This wheel drives one rubber track of a small indoor robot. All sizes are along and about its axle; zero is the middle of the track, plus is outward.

- Track: 8 mm wide, band 1.2 thick, running at 9 mm outer radius. Inside are round lugs of 0.8 mm radius, 3.77 mm apart in the middle of the band.
- Drive: a nylon gear, 38 teeth, module 0.4, 20°, shift −0.3, at 12.4 mm, from −9.2 to −6.8.
- Axle: fixed steel, 2.5 mm, standing in a boss of 5.4 mm that ends at −4.0.
- Gearbox opening: round, radius 5.7, ending at −5.4. Pet hair must stay out of it.
- Outer cap: its spigot, 11.46 mm across and 2.6 long, is pressed in after the track is on, until the cap's 17 mm flange, which guides the track on the outside, stands at +4.2. The cap clears the hub from +2.4.

Loads: 28 mN m at stall, 50 N on the axle, 640 rpm. 200,000 a year, two per robot.

Drum, flange and gear turn together, so I mould them as one piece and need no joint for the torque. Acetal suits it: it slides well on steel and pairs with the nylon gear.

The band's middle runs at 8.4 mm radius, and 2π × 8.4 / 3.77 gives 14 grooves. The drum is 8.4 mm long, with an inner flange of 17 mm.

The gear has 24 teeth with +0.3 shift, so its tips reach 5.3 mm. Behind the flange a neck of 5.4 mm radius fills the opening with 0.3 mm to spare. The gear passes through the same opening, and the flange covers the gap against hair.

The back is hollow and reaches over the axle's boss. This brings the bearing under the track: the 2.65 mm bore runs from −3.9 to +2.3, and 50 N gives about 3.4 MPa.

The front is hollow too, leaving a hub of 4.8 mm and an 11.4 mm bore that grips the cap's spigot.

The part in FreeCAD (millimetres):

```python
"""Sprocket."""

import math
import FreeCAD as App
import Part
from FreeCAD import Vector

DRAFT = 0.7
GAUGE = 43
TRACK_D = 18
TRACK_W = 8
TRACK_T = 1.2
DRUM_R = TRACK_D / 2 - TRACK_T
DRUM_TEETH = 14
GROOVE_R = 0.95
FLANGE_D = 17
DRUM_END, INNER_FLANGE_T = TRACK_W / 2 + 0.2, 0.8  # the track runs between two flanges
DRUM_BORE = 11.4
DRUM_FLOOR = -2.7
HUB_D = 4.8
HUB_END = 2.3
CAP_SPIGOT_L = 2.6
AXLE_D = 2.5
AXLE_BOSS_D = 5.4
RUN_PLAY = 0.15
CARRIER_Y = 10.6
STUB_Y = 17.5
NECK_R = 5.4
MODULE = 0.4
SPROCKET_TEETH = 24
SHIFT = 0.3
THINNING = 0.04
TRANSFER_Y = 12.3
TRAIN_END = 14.7
BORE_LEAD = 0.3


def post(at, d, root, tip, draft=DRAFT):
    """A drafted round boss or core pin, d across at its tip."""
    length = abs(tip - root)
    foot, axis = Vector(at[0], at[1], root), Vector(0, 0, math.copysign(1, tip - root))
    if draft:
        return Part.makeCone(d / 2 + length * math.tan(math.radians(draft)), d / 2, length, foot, axis)
    return Part.makeCylinder(d / 2, length, foot, axis)


def hole(at, d, start, end):
    return post(at, d, start, end, draft=0)


def teeth(count, shift, gap_first=False):
    """Involute spur teeth of 20 degrees, with a tooth or a gap on +x."""
    pitch, pressure = MODULE * count / 2, math.radians(20)
    base, tip, root = pitch * math.cos(pressure), pitch + MODULE * (1 + shift), pitch - MODULE * (1.25 - shift)

    def involute(r):
        angle = math.acos(min(base / r, 1))
        return math.tan(angle) - angle

    def half(r):
        return (MODULE * (math.pi / 2 + 2 * shift * math.tan(pressure)) - THINNING) / (2 * pitch) + involute(pitch) - involute(r)

    def at(k, r, side):
        angle = (k + gap_first / 2) * math.tau / count + side * half(r)
        return Vector(r * math.cos(angle), r * math.sin(angle), 0)

    radii, edges = (root, (root + tip) / 2, tip), []
    for k in range(count):
        edges += [
            Part.Arc(*[at(k, r, -1) for r in radii]).toShape(),
            Part.LineSegment(at(k, tip, -1), at(k, tip, 1)).toShape(),
            Part.Arc(*[at(k, r, 1) for r in radii[::-1]]).toShape(),
            Part.LineSegment(at(k, root, 1), at(k + 1, root, -1)).toShape(),
        ]
    return Part.Face(Part.Wire(edges))


def turned(points):
    """A body of revolution through (radius, height) points."""
    profile = Part.makePolygon([Vector(r, 0, z) for r, z in points + points[:1]])
    return Part.Face(profile).revolve(Vector(0, 0, 0), Vector(0, 0, 1), 360)


def led_bore(d, mouth, end):
    """A bore along z with a lead-in at its mouth."""
    lead = math.copysign(BORE_LEAD, end - mouth)
    return turned([(0, mouth), (d / 2 + BORE_LEAD, mouth), (d / 2, mouth + lead), (d / 2, end), (0, end)])


geared = True

back, stub, bore, seat = -DRUM_END - INNER_FLANGE_T, STUB_Y + 0.1 - GAUGE / 2, DRUM_BORE / 2, DRUM_END - CAP_SPIGOT_L
wheel = post((0, 0), 2 * DRUM_R - 0.1, -DRUM_END, DRUM_END, draft=0.6)
for i in range(DRUM_TEETH):
    angle = i * math.tau / DRUM_TEETH
    at = (DRUM_R * math.cos(angle), DRUM_R * math.sin(angle))
    wheel = wheel.cut(post(at, 2 * GROOVE_R - 0.1, DRUM_END, -DRUM_END, draft=0.6))
wheel = wheel.fuse(hole((0, 0), FLANGE_D, back, -DRUM_END))
if geared:  # the neck turns in the gearbox opening, and the flange covers the gap round it
    neck = TRAIN_END + 0.5 - GAUGE / 2
    wheel = wheel.fuse(hole((0, 0), 2 * NECK_R, neck, back))
    gear = teeth(SPROCKET_TEETH, SHIFT, gap_first=True).translated(Vector(0, 0, neck))
    wheel = wheel.fuse(gear.extrude(Vector(0, 0, -(GAUGE / 2 + neck - TRANSFER_Y))))
wheel = wheel.removeSplitter()
wheel = wheel.cut(turned([(0, DRUM_END), (0, HUB_END), (HUB_D / 2, HUB_END), (HUB_D / 2 + 0.1, DRUM_FLOOR), (bore - 0.1, DRUM_FLOOR), (bore, seat), (bore, DRUM_END)]))
wheel = wheel.cut(post((0, 0), AXLE_BOSS_D + 0.7, -GAUGE / 2 + CARRIER_Y, stub))
wheel = wheel.cut(led_bore(AXLE_D + RUN_PLAY, HUB_END, back))

result = wheel.removeSplitter()
Part.show(result)
```
